Food in a slicer rests on this part while it slides to the knife, and the distance it stands back sets the slice. Positions are from the knife's axis and edge plane. Closed, it must stand slightly proud of the plane and shield the 304.8 mm edge within 5 mm over the arc 49° below to 53° above the horizontal; it then draws back 15 mm, staying parallel. A guard ring of 165 mm outer radius occupies the rest of the circle; the sharpener's hood stands over its top and reaches 55 mm ahead of the axis. The chute brings food up to 230 mm wide from as far as 409 mm ahead of the axis, its end 3 mm in front of the plane and its underside 120 mm below the axis. A support bears from below at 132 mm under the axis, centred 280 mm ahead and 18 mm behind the plane, with two M6 screws 46 mm apart. The base's hump lies at 150 mm. Food presses with 60 N, 50 mm below the axis. Juice runs down it; make 1,500 a year.

The food's face, the arc beside the edge and the support's seat must agree, so they are milled on one casting: A356 from a gravity die, with a clear food-grade coat.

The face stands 0.6 mm proud when closed, and the arc leaves 0.5 mm to the edge. Shallow grooves 15 mm apart run along the stroke, so wet food slides instead of sticking.

The plate is 7.6 mm thick and held only at its foot. A broad rib on the back stiffens it. The rib is deepest at the seat, where it becomes the flange for the screws, and fades out 28 mm below the knife's axis. Food at 60 N, 82 mm above the seat, gives 4.9 N m. With 10 mm from screws to the support's edge, each screw takes about 250 N.

A lip 22 mm deep runs forward under the chute along the foot and catches drips.

The part in FreeCAD (millimetres):

```python
"""Gauge plate."""

import FreeCAD as App
import Part
from FreeCAD import Vector
from math import cos, radians, sin, sqrt, tan

PITCH = {3: 0.5, 4: 0.7, 5: 0.8, 6: 1, 8: 1.25, 10: 1.5, 16: 1.5}
POINT = 0.3  # a drill's point, per diameter
KNIFE_D = 304.8
GUARD_OUT = 165
GUARD_GAPS = [(71, 93), (127, 229)]
PLATE_T, PLATE_GAP, PLATE_FOOT, FLANGE_V, GROOVE_PITCH = 7, 0.5, -142, -132, 15
PLATE_N, PLATE_STOCK = 0.6, 1  # shut, the plate's milled face stands in front of the edge
POST_U = -280
POST_N = -18
SUPPORT_SCREWS = 23
DRAFT = tan(radians(2))


def polar(r, angle):
    return r * cos(radians(angle)), r * sin(radians(angle))


def outline(corners, z, inset):
    """The closed wire through counterclockwise corners (x, y, radius), moved inwards by the inset."""
    spans = []
    for i, (x, y, radius) in enumerate(corners):
        before = corners[i - 1]
        after = corners[(i + 1) % len(corners)]
        corner = Vector(x, y, z)
        a = Vector(x - before[0], y - before[1], 0).normalize()
        b = Vector(after[0] - x, after[1] - y, 0).normalize()
        normal_a = Vector(-a.y, a.x, 0)
        normal_b = Vector(-b.y, b.x, 0)
        inward = (normal_a + normal_b) * (1 / (1 + normal_a.dot(normal_b)))
        if radius:
            center = corner + inward * radius
            r = radius - inset
            spans.append([center - normal_a * r, center - inward * (r / inward.Length), center - normal_b * r])
        else:
            spans.append([corner + inward * inset])

    edges = []
    for i, span in enumerate(spans):
        edges.append(Part.LineSegment(spans[i - 1][-1], span[0]).toShape())
        if len(span) == 3:
            edges.append(Part.Arc(*span).toShape())
    return Part.Wire(edges)


def drafted(corners, z, height):
    """A solid that starts from its outline at z and narrows over the height, up or down."""
    return Part.makeLoft(
        [outline(corners, z, 0), outline(corners, z + height, abs(height) * DRAFT)], True, True
    )


def tapped(start, m, length, ahead=1):
    """The cutter for a tapped hole that runs along +y from the start."""
    d = m - PITCH[m]
    depth = length + 2 * PITCH[m]
    along = Vector(0, 1, 0)
    thread = Part.makeCylinder(m / 2, length + ahead, start - along * ahead, along)
    drill = Part.makeCylinder(d / 2, depth, start, along)
    tip = Part.makeCone(d / 2, 0.005, POINT * d, start + along * depth, along)
    return thread.multiFuse([drill, tip])


def groove(start, end, v, radius, depth):
    """The cutter for a groove along x that is open at its start and round at its end."""
    z = PLATE_N + radius - depth
    along = Vector(1, 0, 0)
    straight = Part.makeCylinder(radius, end - start, Vector(start, v, z), along)
    return straight.fuse(Part.makeSphere(radius, Vector(end, v, z), along, 0, 90, 360))


PLATE_ARC = KNIFE_D / 2 + PLATE_GAP
SUPPORT_U = (POST_U - SUPPORT_SCREWS, POST_U + SUPPORT_SCREWS)


def gauge_plate_blank():
    top = PLATE_N + PLATE_STOCK
    thick = PLATE_T + top
    blank = drafted([
        (-58, 172, 0), (-346, 128, 14), (-408, 52, 14), (-389, PLATE_FOOT, 14),
        (-98, PLATE_FOOT, 0), (-98, 0, 0), (-58, 0, 0),
    ], top, -thick)

    # room for the ring guard; between its ends the blank stays whole until the knife's arc is cut, at the end
    between = drafted([
        (0, 0, 0),
        (*polar(400, GUARD_GAPS[1][0] + 1), 0),
        (*polar(400, GUARD_GAPS[1][1] - 1), 0),
    ], top, -thick)
    r = GUARD_OUT + 2
    room = Part.makeCone(r + thick * DRAFT, r, thick, Vector(0, 0, -PLATE_T)).cut(between)
    return blank.cut(room)


def gauge_plate_casting():
    rows = [-98 + k * GROOVE_PITCH for k in range(13)]

    # drip lip
    lip = drafted([
        (-384, PLATE_FOOT + 0.5, 0), (-125, PLATE_FOOT + 0.5, 0),
        (-125, PLATE_FOOT + 8, 0), (-384, PLATE_FOOT + 8, 0),
    ], 0, 22)
    lip = lip.makeFillet(2.5, [e for e in lip.Edges if e.BoundBox.ZLength > 1])

    # the rib that stiffens the plate spreads into a flange over the support
    sections = []
    for v, high, wide in (
        (FLANGE_V - 4, 23, 78), (FLANGE_V + 6, 23, 66), (FLANGE_V + 18, 20, 38), (-28, 0.8, 1.5)
    ):
        center = Vector(POST_U, v, 1 - PLATE_T)
        ellipse = Part.Ellipse(center + Vector(wide, 0, 0), center - Vector(0, 0, high), center)
        sections.append(Part.Wire([ellipse.toShape()]))
    rib = Part.makeLoft(sections, True, True).cut(
        Part.makeBox(200, 200, 50, Vector(POST_U - 100, -182, 2 - PLATE_T))
    )

    plate = gauge_plate_blank().fuse(lip).fuse(rib)
    for v in rows:
        plate = plate.cut(groove(-430, -sqrt((PLATE_ARC + 28) ** 2 - v**2), v, 11, 1.4))
    return plate


# the support's seat
seat = Part.makeBox(180, 6, 30, Vector(POST_U - 90, FLANGE_V - 6, -PLATE_T - 30))
# the working face
face = Part.makeBox(450, 200 - FLANGE_V, 5, Vector(-450, FLANGE_V, PLATE_N))
knife = Part.makeCylinder(PLATE_ARC, 40, Vector(0, 0, -20))

plate = gauge_plate_casting().cut(seat).cut(face).cut(knife)
for u in SUPPORT_U:
    plate = plate.cut(tapped(Vector(u, FLANGE_V, POST_N), 6, 11))

result = plate.removeSplitter()
Part.show(result)
```
